- A finger presses this to free a drone's arm from its hub: it must spread two latch hooks at once.
- Datum: the button's axis, z = 0 at the hooks' mid-height, z up; mm.
- The hooks' upper faces are at z = 7. Their fingers have 1.4 mm rounded ends, centred 5.4 to one side of the axis and ±2.9 across it. Each centre must move out from 6.1 to about 11.1 from the axis.
- A fixed ring above has a bore of 19.4, its underside at z = 22.5 and its top at z = 28.7.
- Below the ring is a guide bore of 24.6, with a floor at z = 10. A hole of 22.2 through the floor, on the same axis, leads to the hooks.
- Stroke 5 mm; springs in the hooks return it. A finger must manage with 30 N.
- It must not fall out, nor be pressed by a flat object lying on the arm.
- Grit and rain. 160 a year.

Two hooks have to move outward by 5 mm for 5 mm of stroke, so the lower end is a 45° cone. It touches the fingers at radius 4.7 with the button up, and at 9.7 with it down. The cone grows to 10.8 mm radius, so the fingers never run off its edge.

I turn it from acetal bar. It slides on metal hooks with little friction, even dry, and doesn't rust. I estimate 20 N at the finger when greased and 28 N dry; that is still to be tested.

A 24 mm collar does three jobs. Its top rests under the ring and keeps the button in. Its side runs in the guide bore with 0.3 mm play. Its underside, at z = 15, meets the floor after exactly 5 mm.

The head is 19 mm across, 0.2 mm clear of the ring a side, and ends level with the ring's top, so a flat object can't press it.

CAD program (OpenSCAD, mm):

```openscad
// Release button.

$fn = 96;

HOOK_H = 14;
HOOK_FINGER = [15, 1.5];
FINGER_R = 1.4;
RING_X = 19;
RING_Z = [22.5, 26.5, 28.7];
BUTTON_D = 19;
BUTTON_COLLAR = 24;
BUTTON_COLLAR_Z = 15;
BUTTON_CONE = 10.8;

CONE_R = norm([RING_X - HOOK_FINGER[0] + FINGER_R, HOOK_FINGER[1] + FINGER_R]) - FINGER_R;  // where the cone meets the hooks' fingers
BUTTON = [
    [0, HOOK_H / 2 - 1],
    [CONE_R - 1, HOOK_H / 2 - 1],
    [BUTTON_CONE, HOOK_H / 2 + BUTTON_CONE - CONE_R],
    [BUTTON_CONE, BUTTON_COLLAR_Z],
    [BUTTON_COLLAR / 2, BUTTON_COLLAR_Z],
    [BUTTON_COLLAR / 2, RING_Z[0]],
    [BUTTON_D / 2, RING_Z[0]],
    [BUTTON_D / 2, RING_Z[2] - 0.5],
    [BUTTON_D / 2 - 0.5, RING_Z[2]],
    [0, RING_Z[2]]
];

module button() {
    rotate_extrude() polygon(BUTTON);
}

button();
```
